In a laser welding head, this body holds two scanners and a fixed mirror in line. The origin is on the nozzle's axis at mirror height; sizes in mm.

- The 7.2 mm beam comes down at (62, -62), turns to (62, 0), then to (0, 0), then goes down.
- On top (z = 30): collimator at (62, -62), M4 on a 38 square; camera tube at (0, 0), thread M30 x 1.
- Scanners are 22 across at the nose and 26 behind it, from 21 off the mirror, with M32 x 1 caps 52 across. One enters along x from x = 32 at y = -62, the other from the top at (62, 0). Each is turned to a set angle and locked.
- Mirror holder, 28 across, from x = -30, M3 at 24 x 42, one 6 mm dowel at y = -21.
- Below (z = -30): focus unit at (0, 0), M4 on a 46 square.
- Bracket at y = 73, on a 43 mm insulating spacer that lies on y = 30: M5 at 44 x 22, two 6 mm dowels 44 apart.
- Stray light heats it; cooling water is at hand.
- 120 a year.

Three mirrors must stay in line, so all their seats are cut in one piece of 6061, which also conducts the stray heat away. Separate blocks would add a joint at every turn of the beam.

The body is an L, 122 mm over both legs and 60 mm thick, because the beam's path is an L. It is milled from all six sides. The beam runs in bores of 18 mm or more, over twice its width.

Each scanner slides into a 22 mm bore, and an M6 screw from the side locks it. The bore between the scanners comes out at a flat face, with M3 threads for a lid. A second lid, underneath, covers one of the locking screws.

The inner corner's radius is 5.5 mm, so that the cap on the x = 32 face seats flat: its rim reaches y = -36, and the radius starts 0.5 mm beyond that. At 7.2 mm the rim would meet the radius 0.1 mm too soon. A 10 mm cutter mills the corner half from above and half from below.

Water passes straight through a 4.2 mm hole with an M5 port at each end. It runs about 10 mm from the bore between the scanners. Reamed holes for dowels set the bracket and the mirror holder. The block is tumbled and anodised.

The part in build123d (millimetres):

```python
"""Mirror block."""

from typing import NamedTuple
from build123d import *

CUT = Mode.SUBTRACT
PITCH = {3: 0.5, 4: 0.7, 5: 0.8, 6: 1, 8: 1.25, 10: 1.5, 12: 1.75, 16: 2, 20: 2.5}
LEAD_IN = 0.5
DOWEL_PRESS = 0.02  # reamed under size
WAYS = {"+X": (1, 0, 0), "-X": (-1, 0, 0), "+Y": (0, 1, 0), "-Y": (0, -1, 0), "+Z": (0, 0, 1), "-Z": (0, 0, -1)}
ACROSS = {"+X": "+Y", "-X": "-Y", "+Y": "-X", "-Y": "+X", "+Z": "+X", "-Z": "+X"}
CENTRE = ((0, 0),)


def facing(way, x=0, y=0, z=0):
    """A face that looks the given way; on upright faces the second coordinate runs along z."""
    return Plane((x, y, z), WAYS[ACROSS[way]], WAYS[way])


def grid(xs, ys):
    return tuple((x, y) for x in xs for y in ys)


def corners(a, b):
    return grid((-a / 2, a / 2), (-b / 2, b / 2))


def spaced(count, pitch, middle=0):
    return [middle + (k - (count - 1) / 2) * pitch for k in range(count)]


class Screws(NamedTuple):
    """A pattern of screws. face: the tapped face, looking toward the heads, which bear at grip above it."""
    d: int
    length: float
    grip: float
    face: Plane
    points: tuple = CENTRE

    def on(self, plane):
        return self._replace(face=Plane(plane.location * self.face.location))

    @property
    def thread(self):
        return self.length - self.grip + 2 * PITCH[self.d]

    @property
    def drilled(self):
        return self.thread + 2 * PITCH[self.d]


class Pins(NamedTuple):
    """Blind reamed holes under a face."""
    d: float
    depth: float
    face: Plane
    points: tuple = CENTRE

    @property
    def drill(self):
        return round(self.d - 0.2, 1)

    @property
    def drilled(self):
        return self.depth + 0.6


class Bore(NamedTuple):
    """A stepped bore under a face: (diameter, depth) from the mouth inward; thread: (d, pitch, depth) in its first step."""
    face: Plane
    steps: tuple
    thread: tuple = ()


TOOL_PIN = 6
UPRIGHT_Y = 73
UPRIGHT_T = 12
BLOCK = 60
BEAM_STEP = 62
BEAM_D = 20
HALF = BLOCK / 2
INSULATOR_T = 1.5
HEAD_WASHER = (5.3, 15, 2)
MOUNT_SCREWS = Screws(5, 70, UPRIGHT_Y + UPRIGHT_T + INSULATOR_T + HEAD_WASHER[2] - HALF, facing("+Y", 0, HALF), corners(44, 22))
PIN_L = 16
PIN_TIGHT = TOOL_PIN - DOWEL_PRESS
MOUNT_PINS = Pins(PIN_TIGHT, PIN_L / 2, MOUNT_SCREWS.face, grid(spaced(2, 44), (0,)))
GALVO_D = 22
GALVO_SCREW = 6
CAN_THREAD = 32
GALVO_FACES = (facing("-X", BEAM_STEP - HALF, -BEAM_STEP), facing("+Z", BEAM_STEP, 0, HALF))
GALVO_BORES = tuple(Bore(f, ((CAN_THREAD - 1, 9), (GALVO_D, 42)), (CAN_THREAD, 1, 7)) for f in GALVO_FACES)
GALVO_SET = (facing("-Z", BEAM_STEP - 16.5, -BEAM_STEP, -HALF), facing("+X", BEAM_STEP + HALF, 0, 16.5))
HOLDER_D = 28
LID_T = 3
HOLDER_BORE = Bore(facing("-X", -HALF), ((HOLDER_D, 46), (BEAM_D, HALF + BEAM_STEP)))
LID_BORE = Bore(facing("-Y", BEAM_STEP, -BEAM_STEP - HALF), ((BEAM_D - 1, HALF + BEAM_STEP),))
INLET_BORE = Bore(facing("+Z", BEAM_STEP, -BEAM_STEP, HALF), ((BEAM_D - 2, HALF),))
PORT_THREAD = 30
CAMERA_BORE = Bore(facing("+Z", z=HALF), ((PORT_THREAD - 1, 10), (BEAM_D + 1, BLOCK + 1)), (PORT_THREAD, 1, 8))
HOLDER_SCREWS = Screws(3, 10, 4.5, Plane.XY, corners(24, 42))
LID_SCREWS = Screws(3, 8, LID_T, Plane.XY, corners(44, 28))
LIDS = (LID_BORE.face, facing("-Z", BEAM_STEP, -BEAM_STEP - 2, -HALF))
HOLDER_PIN = Pins(PIN_TIGHT, PIN_L / 2, HOLDER_BORE.face, ((21, 0),))
WATER_AT, PASSAGE = (84, -31), 4.2
COLLIMATOR_SCREWS = Screws(4, 70, 63, Plane.XY, corners(38, 38))
FOCUS_SCREWS = Screws(4, 60, 53, facing("-Z"), corners(46, 46))


def disc(plane, d, z0, z1, mode=Mode.ADD, at=CENTRE):
    with BuildSketch(plane.offset(z0)) as outline:
        with Locations(*at):
            Circle(d / 2)
    extrude(outline.sketch, z1 - z0, dir=plane.z_dir, mode=mode)


def prism(plane, points, z0, z1, radius=0, mode=Mode.ADD):
    extrude(polygon(plane.offset(z0), points, radius), z1 - z0, dir=plane.z_dir, mode=mode)


def polygon(plane, points, radius=0):
    """A point's third number rounds that corner; radius rounds them all."""
    turning = sum(a[0] * b[1] - a[1] * b[0] for a, b in zip(points, (*points[1:], points[0])))
    with BuildSketch(plane) as outline:
        Polygon(*[p[:2] for p in (points if turning > 0 else points[::-1])], align=None)
        if radius:
            fillet(outline.vertices(), radius)
        for x, y, r in (p for p in points if len(p) == 3):
            fillet(outline.vertices().sort_by_distance((x, y, 0))[0], r)
    return outline.sketch


def turned(profile, plane=Plane.XY, mode=Mode.ADD):
    """Revolves a profile of (diameter, z) or (diameter, z, corner radius) about the plane's normal."""
    half = polygon(Plane(plane.origin, plane.x_dir, -plane.y_dir), [(p[0] / 2, *p[1:]) for p in profile])
    revolve(half, Axis(plane.origin, plane.z_dir), mode=mode)


def bored(*bores):
    for bore in bores:
        mouth, top = bore.steps[0][0], LEAD_IN
        profile = [(0, 0), (mouth + 2 * LEAD_IN, 0)]
        if bore.thread:
            mouth, top = bore.thread[0], bore.thread[2]
            profile = [(0, 0), (mouth, 0), (mouth, -top)]
        for d, depth in bore.steps:
            profile += [(d, -top), (d, -depth)]
            top = depth
        turned([*profile, (0, -top)], bore.face, CUT)


def tapped(*patterns):
    """Blind tapped holes, with the tap drill's point."""
    for s in patterns:
        core = s.d - PITCH[s.d]
        with BuildPart(mode=Mode.PRIVATE) as hole:
            turned([(0, 0), (s.d, 0), (s.d, -s.thread), (core, -s.thread), (core, -s.drilled), (0, -s.drilled - 0.3 * core)])
        add([s.face.location * Pos(*p) * hole.part for p in s.points], mode=CUT)


def reamed(*patterns):
    for s in patterns:
        with BuildPart(mode=Mode.PRIVATE) as hole:
            turned([(0, 0), (s.d, 0), (s.d, -s.depth), (s.drill, -s.depth), (s.drill, -s.drilled), (0, -s.drilled - 0.3 * s.drill)])
        add([s.face.location * Pos(*p) * hole.part for p in s.points], mode=CUT)


def water_way(inlet, outlet):
    tapped(inlet, outlet)
    disc(inlet.face, PASSAGE, -(inlet.face.origin - outlet.face.origin).length, 0, CUT)


FAR = BEAM_STEP + HALF
BLOCK_OUTLINE = ((-HALF, HALF), (-HALF, -HALF), (BEAM_STEP - HALF, -HALF, 5.5), (BEAM_STEP - HALF, -FAR), (FAR, -FAR), (FAR, HALF))  # the inner corner clears the scanner cap's rim
COLLIMATOR_FOOT = INLET_BORE.face
FOCUS_TOP = facing("+Z", z=-HALF)
WATER_PORTS = tuple(Screws(5, 4, 0, face) for face in (facing("+Z", *WATER_AT, HALF), facing("-Z", *WATER_AT, -HALF)))
BLOCK_TAPS = (MOUNT_SCREWS, HOLDER_SCREWS.on(HOLDER_BORE.face), *(LID_SCREWS.on(face) for face in LIDS), COLLIMATOR_SCREWS.on(COLLIMATOR_FOOT), FOCUS_SCREWS.on(FOCUS_TOP))

with BuildPart() as block:
    prism(Plane.XY, BLOCK_OUTLINE, -HALF, HALF)
    bored(HOLDER_BORE, LID_BORE, INLET_BORE, CAMERA_BORE, *GALVO_BORES)
    tapped(*BLOCK_TAPS)
    reamed(MOUNT_PINS, HOLDER_PIN)
    water_way(*WATER_PORTS)
    for face in GALVO_SET:
        disc(face, GALVO_SCREW, -HALF, 0, CUT)

result = block.part
```
